- The pin holds up the tail of a leaf spring under the handle of a nail clipper.
- It passes through two steel lugs. Measured from the middle plane between them, their inner faces are at ±4.75 mm and their outer faces at ±6 mm.
- Both holes are 1.9 mm. One has a 90° countersink, 2.4 mm wide at the outer face.
- The spring, 9 mm wide here, presses on it with about 26 N and rocks slightly at each cut.
- It is fitted from the side without the countersink, after the spring. It must not work out in 20,000 cuts or stand beyond the handle's sides at ±7.25 mm.
- Wet hands, bathroom air.
- 200,000 a year.

With 26 N spread between lugs 9.5 mm apart, a 1.8 mm pin bends by 26 × 9.5/8 = 31 N mm, or 54 MPa. Strength is no issue, so the material can be soft enough to stake: 304 stainless, which also stands the damp.

It is cold headed from wire in one blow. The head, 3 mm across and 0.6 mm high, is under twice the wire's diameter and ends 6.6 mm from the middle plane, inside the handle's side. The shank has 0.1 mm of clearance in the holes, so it pushes in easily once the spring's tail is pressed up out of its way.

At assembly the tail is spread to 2.2 mm in the countersink. It ends 0.1 mm below the lug's face, so nothing sharp stands out. The shape is drawn as staked.

The model, in CadQuery:

```python
"""Spring pin. As staked: the head stands on z = 0, the outer face of the lug without the countersink, 6 mm from the middle plane.
The tail points to -z and is spread into the other lug's countersink."""

import cadquery as cq

SOFT_R = 0.3  # rim of the head's top
LUG_OUT = 6
PIN_SINK_D, PIN_FLARE_D = 2.4, 2.2
PIN_D = 1.8
PIN_HEAD_D = 3
PIN_HEAD_H = 0.6
PIN_L = 2 * LUG_OUT - (PIN_SINK_D - PIN_FLARE_D) / 2

shank, flare = PIN_D / 2, PIN_FLARE_D / 2
pin = (
    cq.Workplane("XZ")
    .polyline([
        (0, -PIN_L),
        (flare, -PIN_L),
        (shank, flare - shank - PIN_L),
        (shank, 0),
        (PIN_HEAD_D / 2, 0),
        (PIN_HEAD_D / 2, PIN_HEAD_H),
        (0, PIN_HEAD_H),
    ])
    .close()
    .revolve(360, (0, 0, 0), (0, 1, 0))
    .edges(">Z")
    .fillet(SOFT_R)
)

result = pin
```
